- Ties a truck's two guard walls together above the battery, and houses its 24 V controls.
- Datum: x from the steering axis, y from the centreline, z from the floor.
- Walls: inner faces at y ±607, for welding.
- Bulkhead: top edge at z 1,097, with M10 threads at x 370, y ±160 and ±470. Two large weldments meet here.
- The battery, up to z 1,090, slides out sideways below.
- A plastic cover closes the top at z 1,257, with M4 screws at x 320.5 and 644.5, y 0 and ±480.
- Controllers up to 120 mm high stand inside on M4 screws at x 585, y -518, -342, -268 and -92.
- A circuit board of 90 x 220 mm stands beside them on six pillars, pressed into 4.2 mm holes at x 501 and 579, y 96, 200 and 304.
- Stop buttons in 22.3 mm holes face forward at x 665, y ±570, z 1,180.
- Cables enter by 44 mm holes: below at x 334, y ±560, and behind at z 1,195.
- A person may lean on it with 1 kN. 200 a year.

A bent trough is both beam and box. I laser cut one blank of 4 mm S235 and fold it into a channel, x 300 to 665, with two lips turned inward. The lips are 34 mm wide; they stiffen the rim and carry the cover's M4 threads. Between them the opening is 297 mm, and inside are 152 mm of height for the controllers.

Strength doesn't decide the sheet. Spanning 1,214 mm with 1 kN in the middle, the section sees 304 Nm / 89 cm³, under 4 MPa. The 4 mm are there for one diameter of M4 thread, while still thin enough for the stop buttons.

The floor lies on the bulkhead's edge and clears the battery by 7 mm. Its holes for the M10 screws are 12.5 mm, since two welded frames will not line up exactly. The ends are welded to the walls.

The model, in CadQuery:

```python
"""Console trough. Ties the two walls together over the battery, and houses the low-voltage gear."""

import cadquery as cq

HALF = 617
WAIST = 1097
SHELL_T = 10
PLATE_T = 20
BULKHEAD_X = 360
MODULE_SCREWS = [(0, -88), (0, 88)]
CONSOLE_X = (300, 665)
CONSOLE_TOP = 1257
TROUGH_T = 4
CONSOLE_MID = sum(CONSOLE_X) / 2
CONSOLE_SCREWS = [(x, y) for x in (-162, 162) for y in (-480, 0, 480)]
TROUGH_SCREW_Y, TRUNK = (-470, -160, 160, 470), (334, 560)
SIDE_STOP = (570, 1180)
CONVERTER = (585, -430)
SAFETY = (585, -180)
BUS_BOARD = (540, 200)
BUS_BOARD_SIZE = (90, 220)
LIP = 34


def pair(x, y):
    return [(x, -y), (x, y)]


def moved(points, du=0, dv=0):
    return [(u + du, v + dv) for u, v in points]


BUS_BOARD_SCREWS = [
    (u * (BUS_BOARD_SIZE[0] / 2 - 6), v * (BUS_BOARD_SIZE[1] / 2 - 6)) for u in (-1, 1) for v in (-1, 0, 1)
]

(x0, x1), t = CONSOLE_X, TROUGH_T
width, length, height = x1 - x0, 2 * (HALF - SHELL_T), CONSOLE_TOP - WAIST
on_floor = (True, True, False)

# Bent sheet: inside radius t, outside radius 2 t
inside = (
    cq.Workplane("XY", origin=(CONSOLE_MID, 0, WAIST + t))
    .box(width - 2 * t, length, height - 2 * t, centered=on_floor)
    .edges("|Y")
    .fillet(t)
)
opening = cq.Workplane("XY", origin=(CONSOLE_MID, 0, CONSOLE_TOP - 2 * t)).box(
    width - 2 * LIP, length, 3 * t, centered=on_floor
)
part = (
    cq.Workplane("XY", origin=(CONSOLE_MID, 0, WAIST))
    .box(width, length, height, centered=on_floor)
    .edges("|Y")
    .fillet(2 * t)
    .cut(inside)
    .cut(opening)
)

lip_holes = (
    cq.Workplane("XY", origin=(0, 0, CONSOLE_TOP - t))
    .pushPoints(moved(CONSOLE_SCREWS, CONSOLE_MID))
    .circle(4 / 2)
    .extrude(t)
)
floor_holes = (
    cq.Workplane("XY", origin=(0, 0, WAIST))
    .pushPoints(pair(*TRUNK))
    .circle(44 / 2)
    .pushPoints([(BULKHEAD_X + PLATE_T / 2, y) for y in TROUGH_SCREW_Y])
    .circle(12.5 / 2)
    .pushPoints(moved(MODULE_SCREWS, *CONVERTER) + moved(MODULE_SCREWS, *SAFETY))
    .circle(4 / 2)
    .pushPoints(moved(BUS_BOARD_SCREWS, *BUS_BOARD))
    .circle(4.2 / 2)
    .extrude(t)
)
trunk_holes = (
    cq.Workplane("YZ", origin=(x0, 0, 0))
    .pushPoints([(-TRUNK[1], 1195), (TRUNK[1], 1195)])
    .circle(44 / 2)
    .extrude(t)
)
stop_holes = (
    cq.Workplane("YZ", origin=(x1 - t, 0, 0))
    .pushPoints([(-SIDE_STOP[0], SIDE_STOP[1]), SIDE_STOP])
    .circle(22.3 / 2)  # IEC 60947-5-1 panel holes
    .extrude(t)
)

result = part.cut(lip_holes).cut(floor_holes).cut(trunk_holes).cut(stop_holes)
```
